Two of these washers carry the rotary table of a wafer scriber, one under its fine-angle disc and one between that disc and the index plate, each in a gap of 1 mm between flat anodised faces of at least Ø110 mm, round a pivot of Ø19.96 mm. The table must creep in steps of 0.0044° without sticking, driven by a spring that gives at least 1.1 N·m, while weight (17 N), a wave washer (23 N) and vacuum (25 N) press it down. Wafers up to 100 mm lie above, and are pressed at any point; no oil may come near them, and 80 washers a year are wanted without tooling.

PTFE starts to slide at almost the same force that keeps it sliding, so the table follows small steps instead of jumping, and it needs no oil.

The outside is Ø110. A 100 mm wafer then lies wholly inside the supported circle, and pressing on its edge can't tip the table. The price is a longer friction arm, about 38 mm on average: 65 N × 0.1 × 38 mm = 0.25 N·m, well under the spring's 1.1 N·m. The pressure is only 65 / 9,180 = 0.007 N/mm², so the soft material doesn't creep out of the gap.

The bore of 20.3 mm keeps the washer centred on the pivot with 0.17 mm of room all round. It is a plain ring, cut from sheet of its own 1 mm thickness, which suits 80 a year without a die.

The model, in build123d:

```python
"""Thrust washer."""

from build123d import *

PIVOT_D = 20
THRUST_D, THRUST_T = 110, 1


def turned(*rows, bore=0, place=Location(), mode=Mode.ADD):
    """Revolves rows of (diameter, z) about the z axis of place."""
    points = [(bore / 2, rows[0][1]), *((d / 2, z) for d, z in rows), (bore / 2, rows[-1][1])]
    with BuildSketch(Plane(place * Plane.XZ.location), mode=Mode.PRIVATE) as section:
        Polygon(*dict.fromkeys(points), align=None)
    revolve(section.sketch, Axis.Z.located(place), mode=mode)


bore = PIVOT_D + 0.3
d = THRUST_D
length = THRUST_T

with BuildPart() as ring:
    turned((d, 0), (d, length), bore=bore)

result = ring.part
```
